- Closes the end of a small motor housing and grips the two cables that leave it sideways. Eight a year.
- Datum: the housing's end face, 48 mm across, and its axis.
- Fixing: three M3 threads on a 36 mm circle, at 114°, 234° and 354°.
- Two open slots in the face hold rubber cable sleeves, 8 and 6 mm in diameter. They stand 1.0 and 0.7 mm proud until they are squeezed flush, and push back with about 90 N together.
- An encoder board, 18 mm across and 3 mm thick, fills a recess under the middle and ends flush with the face.
- The housing swings ±100° on a balanced frame, so the part should be light and the same each time. Indoor air.

A flat disc does most of the job: it pulls down on the face and squeezes both rubber sleeves by about 12%, which holds the cables. But a flat underside leaves no gap to the encoder board: a board that stands slightly proud would take the screws' pull, and its contacts could short on the metal. So the underside has a pocket in the middle, 20 mm across and 0.5 mm deep, which stays clear of the sleeves and the screws.

I make it 48 mm across, flush with the housing, with three 3.4 mm holes for the M3 screws. The screws stand 31 mm apart. With all 90 N midway between two of them, a 2 mm plate sees 90 × 31/4 = 700 N mm on a section modulus of 48 × 2²/6 = 32 mm³, or 22 MPa. Were it all as thin as at the pocket, 1.5 mm, it would see 39 MPa. Both are far below the yield of 5052 sheet, and with its pocket the disc weighs about 9 g.

Laser cutting gives outline and holes in one step, and the pocket is milled next. Tumbling takes off the burr, which matters next to cables, and the disc is then anodised.

CAD program (CadQuery, mm):

```python
"""Lead cover."""

import cadquery as cq

MOTOR_CAP_NECK = 48
LEAD_COVER_T, LEAD_COVER_CIRCLE, LEAD_COVER_AZ = 2, 36, 114  # it closes two slots in the motor cap, and squeezes a rubber sleeve on each cable
LEAD_COVER_POCKET = 20, 0.5  # across and deep, in the underside: it keeps the metal off the encoder board
LEAD_COVER_SCREWS = 3
CLEARANCE = {3: 3.4, 4: 4.5, 5: 5.5, 6: 6.6, 8: 9}

cover = (
    cq.Workplane("XY")
    .circle(MOTOR_CAP_NECK / 2)
    .polarArray(LEAD_COVER_CIRCLE / 2, LEAD_COVER_AZ, 360, LEAD_COVER_SCREWS)
    .circle(CLEARANCE[3] / 2)
    .extrude(LEAD_COVER_T)
)
pocket = cq.Workplane("XY").circle(LEAD_COVER_POCKET[0] / 2).extrude(LEAD_COVER_POCKET[1])

result = cover.cut(pocket)
```
